Each of a robot's two castors pokes through a 58 mm hole in a 3 mm base plate, and water must not get from there onto the plate. The castor hangs in a closed pot with a 59 mm bore. The pot's wall starts 1.6 mm above the plate, and the pot can rise 8 mm from there on guides of its own. As it swivels, the wheel sweeps a circle of 52.5 mm. What is missing is the fixed ring between hole and pot. It carries no load, but gets splashed with dirty, salty water. Yearly need: 400.

The ring works as an upstand: water that merely stands or runs on the floor side would have to climb it to get in. It stands 24 mm above the plate, 2 mm short of the pot's roof. With the pot fully raised, the pot's edge is at 9.6 mm, so the two still overlap by 14.4 mm.

The wheel does not throw water over the ring either. Its top stands 8 mm below the ring's, and level with it when the pot is fully raised. It also turns slowly: the robot drives at 0.2 m/s, and when it turns on the spot its front castor rolls at 0.32 m/s. At the rim of the 30 mm wheel that makes 0.32² / 0.015 = 6.8 m/s², less than gravity, so nothing is flung off the top. Even a drop that left the top at that speed would start no higher than the ring's edge, and fall from there.

What sets the height is water that a hose sprays up through the hole. It would pass over a ring of 14 mm, hit the pot's wall, which hangs outside the ring, and run down onto the plate. So I ask the pot's designer for a second wall inside the ring: a skirt under the pot's roof, 53.8 mm outside, 1.2 mm thick and 15 mm long. What hits the skirt, or the roof within it, drips back through the hole. The skirt's edge hangs 11 mm above the plate, and 19 mm with the pot raised. That would be 5 mm above a ring of 14 mm, but is still 5 mm down inside this one.

The skirt clears the ring by 0.6 mm. At the height of its edge the wheel sweeps only 45 mm, so the skirt's 51.4 mm bore leaves it 3 mm, and the castor's plate, 50.5 mm over its rounded corners, still goes in. A jet straight up the 0.6 mm gap can get past even so. So the robot must be out of the way when the floor is hosed.

Its outside is 57.7 mm. That gives a glue gap of 0.15 mm all round in the plate's hole and 0.65 mm to the pot, which therefore never rubs on it. The 55 mm bore leaves the swivelling wheel about 1.2 mm. Between these two limits the wall comes out at 1.35 mm, enough for a part without load.

A flange 1 mm thick sets the height while the glue cures. Powder-printed PA12 makes this thin ring without a tool and does not mind salt.

The model, in CadQuery:

```python
"""Castor collar. Bonded into the base plate; with the pot it shuts the castor out of the body. z = 0 is the plate's top."""

import cadquery as cq

LEAD_IN = 0.4
GLUE_GAP = 0.3
PLATE_T = 3
THIN = 1.6  # by which the flange stands out from the ring
CASTOR_HOLE = 58
CASTOR_COLLAR = (55, 24)  # bore; height, which overlaps the skirt inside the pot even when that is raised

(bore, high), r = CASTOR_COLLAR, (CASTOR_HOLE - GLUE_GAP) / 2
collar = (
    cq.Workplane("XZ")
    .polyline([
        (bore / 2, -PLATE_T),
        (r - LEAD_IN, -PLATE_T),
        (r, LEAD_IN - PLATE_T),
        (r, 0),
        (r + THIN, 0),
        (r + THIN, 1),
        (r, 1),
        (r, high - LEAD_IN),
        (r - LEAD_IN, high),
        (bore / 2, high),
    ])
    .close()
    .revolve(360, (0, 0), (0, 1))
)

result = collar
```
